This part closes the lower end of a 315 mm air cylinder (10 bar, outdoors) and guides the rod. Datum is the joint face with the barrel; "in" points to the piston.

- Barrel: bore 315, outside 336; six ears, 42 mm wide, tips at radius 196, M16 threads at radius 177, the first on x.
- Spacer: joint face 30 mm out, flange 212, recess 130 x 4, eight M12 screws on a 184 circle straddling the axes, reaching 15 mm in.
- Rod 40 mm. Its bronze bush is 48 x 26 with a 52 x 4 flange at the inner end, held by a 52 mm bore circlip. Rod O-ring 39 x 5; barrel O-ring 306 x 5.
- The piston's 80 mm hub lands 14 mm in, with up to 78 kN.
- Air port 3/4 NPT, facing out, 131 mm from the axis on +y.

We build 300 a year.

Ductile iron, sand cast and painted, gives flange, port boss and bearing boss in one piece. The outline follows the barrel's ears; the spigot and its groove are circle-milled.

The spigot is 314.8 mm across and 14 mm long. Its groove leaves the 5 mm cord 4.1 mm to the bore, an 18% squeeze. Inside the spigot the floor is hollowed by 8 mm, which lets air in under the piston and leaves 31 mm of iron.

A 90 mm boss stays level with the spigot's end as the stop. The hub meets it on a ring of 80 by 52 mm: 78,000 / 2,903 = 27 MPa.

The boss is bored from inside in steps: 52 mm for the bush's flange, then 48 mm for bush and O-ring, then 40.4 mm for the rod. The circlip's groove has 4.85 mm of iron in front of it.

The M12 holes are 25 mm deep and stop 11 mm short of the air space.

The model, in CadQuery:

```python
"""Cylinder base."""

import math
import cadquery as cq

DRAFT = 1
FIT = 0.1  # the usual play, as of a spigot in its bore
MOUTH = 1  # chamfer on the spigot's end
PILOT_H = 3  # height of the centring spigots between the flanges
CLEAR = {6: 6.6, 8: 9, 12: 13.5, 16: 17.5}  # clearance holes, ISO 273
FLANGE_D = 212
FLANGE_PCD = 184
FLANGE_SCREWS = 8
TAP_DEPTH = {6: 10, 8: 14, 10: 22, 12: 21, 16: 23}  # blind threads in iron and steel
PILOT_D = 130
BORE = 315
BARREL_D = 336
EARS, EAR_R, EAR_TIP, EAR_W, EAR_CORNER_R, EAR_BLEND_R, EDGE_R = 6, 177, 196, 42, 17, 10, 4
SPIGOT_H, SPIGOT_GAP, RECESS_D, SEAL_Z = 14, 0.2, 296, 4.5
BASE_T, BASE_PAD_H = 25, 5
BASE_FLOOR, BASE_BOSS_D, BASE_BORE = 6, 90, 40.4
PORT_Y = 131
PORT_BOSS_D = 44
PORT_D = 26.57
PORT_DRILL = 23.5
PORT_TAP = 16
BUSH_D, BUSH_L, BUSH_FLANGE_D, BUSH_FLANGE_T, ROD_GLAND_L = 48, 26, 52, 4, 5.9
CLIP_GROOVE_D, CLIP_GROOVE_W, CLIP_Z = 55, 2.15, 7  # for a circlip DIN 472 52x2
GLAND = {2.5: (1.95, 3.3), 3: (2.4, 3.8), 3.5: (2.8, 4.7), 5: (4.1, 5.9)}  # O-ring grooves by cord: depth, width


def circle_of(pcd, count, start=None):
    """Centres on a bolt circle; without a start angle they straddle the axes."""
    start = 180 / count if start is None else start
    return [(pcd / 2 * math.cos(a), pcd / 2 * math.sin(a)) for a in (math.radians(start + 360 * n / count) for n in range(count))]


FLANGE_HOLES, EAR_HOLES = circle_of(FLANGE_PCD, FLANGE_SCREWS), circle_of(2 * EAR_R, EARS, 0)


def turned(outline, blends=()):
    """A solid of revolution about z from (radius, z) corners; blends are (corner, radius)."""
    section = cq.Sketch().polygon([*outline, outline[0]])
    for (x, z), radius in blends:
        section = section.reset().vertices(cq.selectors.NearestToPointSelector((x, z, 0))).fillet(radius)
    return cq.Workplane("XZ").placeSketch(section.reset()).revolve(360, (0, 0, 0), (0, 1, 0))


def ring(bore, outside, height, z=0):
    return turned([(bore / 2, z), (outside / 2, z), (outside / 2, z + height), (bore / 2, z + height)])


def drilled(d, tap_depth):
    """Depth of a blind tapped hole: the drill goes on past the thread."""
    return tap_depth + d / 4 + 1


def seal_groove(r, z, cord):
    """An O-ring's groove from z upward, in the round face of radius r."""
    depth, width = GLAND[cord]
    return ring(2 * (r - depth), 2 * r + 2, width, z)


def eared_outline():
    """The cylinder seen from above: a circle with six ears."""
    r, side = BARREL_D / 2, EAR_W / 2
    corner_x, tip_y = EAR_TIP - EAR_CORNER_R, side - EAR_CORNER_R
    # centre of the blend between barrel and ear, and its end on the barrel
    blend_y = side + EAR_BLEND_R
    blend_x = math.sqrt((r + EAR_BLEND_R) ** 2 - blend_y**2)
    foot_x, foot_y = (c * r / (r + EAR_BLEND_R) for c in (blend_x, blend_y))

    def on_ear(n, x, y):
        a = 2 * math.pi * n / EARS
        return (x * math.cos(a) - y * math.sin(a), x * math.sin(a) + y * math.cos(a))

    plan = cq.Workplane("XY").moveTo(blend_x, -side)
    for n in range(EARS):
        plan = (
            plan.lineTo(*on_ear(n, corner_x, -side))
            .tangentArcPoint(on_ear(n, EAR_TIP, -tip_y), relative=False)
            .lineTo(*on_ear(n, EAR_TIP, tip_y))
            .tangentArcPoint(on_ear(n, corner_x, side), relative=False)
            .lineTo(*on_ear(n, blend_x, side))
            .tangentArcPoint(on_ear(n, foot_x, foot_y), relative=False)
            .tangentArcPoint(on_ear(n + 1, foot_x, -foot_y), relative=False)
            .tangentArcPoint(on_ear(n + 1, blend_x, -side), relative=False)
        )
    return plan.close()


def cylinder_end(thickness, recess_z, boss_d):
    """Flange from z = 0 up and spigot down, as both ends of the cylinder have them."""
    spigot, hollow = (BORE - SPIGOT_GAP) / 2, RECESS_D / 2
    floor = [(hollow - 1, recess_z), (boss_d / 2 + 3, recess_z)]
    return (
        eared_outline()
        .extrude(thickness, taper=-DRAFT)
        .faces(">Z")
        .edges()
        .fillet(EDGE_R)
        .union(turned([(0, 0), (0, -SPIGOT_H), (spigot - MOUTH, -SPIGOT_H), (spigot, MOUTH - SPIGOT_H), (spigot, 0)]))
        .cut(
            turned(
                [(0, -SPIGOT_H - 1), (hollow, -SPIGOT_H - 1), (hollow, -SPIGOT_H), *floor, (boss_d / 2, -SPIGOT_H), (0, -SPIGOT_H)],
                [(corner, EDGE_R) for corner in floor],
            )
        )
    )


def port_boss(z):
    return turned([(0, z - 12), (PORT_BOSS_D / 2 + 3, z - 12), (PORT_BOSS_D / 2, z), (0, z)]).translate((0, PORT_Y, 0))


def base_casting():
    """Built spigot down, with the barrel's joint face at z = 0, and turned over in the product."""
    r, pilot, pad = FLANGE_D / 2, (PILOT_D - FIT) / 2, BASE_T + BASE_PAD_H
    return (
        cylinder_end(BASE_T, -BASE_FLOOR, BASE_BOSS_D)
        .union(
            turned(
                [(0, BASE_T - 1), (r + 8, BASE_T - 1), (r + 8, BASE_T), (r + 1, BASE_T), (r, pad), (pilot, pad), (pilot, pad + PILOT_H), (0, pad + PILOT_H)],
                [((r + 1, BASE_T), 3)],
            )
        )
        .union(port_boss(pad))
    )


def rod_bore():
    """Seat of the flanged bush from below, the rod's gland behind it and the bore through the top."""
    flange_z = CLIP_Z + BUSH_FLANGE_T - SPIGOT_H
    gland_z = CLIP_Z + BUSH_L + ROD_GLAND_L - SPIGOT_H
    top = BASE_T + BASE_PAD_H + PILOT_H + 1
    return turned(
        [
            (0, -SPIGOT_H - 1),
            (BUSH_FLANGE_D / 2, -SPIGOT_H - 1),
            (BUSH_FLANGE_D / 2, flange_z),
            (BUSH_D / 2 + 0.5, flange_z),
            (BUSH_D / 2, flange_z + 0.5),
            (BUSH_D / 2, gland_z),
            (BASE_BORE / 2, gland_z),
            (BASE_BORE / 2, top),
            (0, top),
        ]
    )


base = (
    base_casting()
    .cut(seal_groove(BORE / 2, -SEAL_Z - GLAND[5][1], 5))
    .cut(rod_bore())
    .cut(ring(BUSH_D, CLIP_GROOVE_D, CLIP_GROOVE_W, CLIP_Z - SPIGOT_H - CLIP_GROOVE_W))
    .copyWorkplane(cq.Workplane("XY", origin=(0, 0, BASE_T + BASE_PAD_H)))
    .pushPoints(EAR_HOLES)
    .hole(CLEAR[16])
    .pushPoints([(0, PORT_Y)])
    .cboreHole(PORT_DRILL, PORT_D, PORT_TAP)
    .pushPoints(FLANGE_HOLES)
    .hole(12, drilled(12, TAP_DEPTH[12]))
)

result = base
```
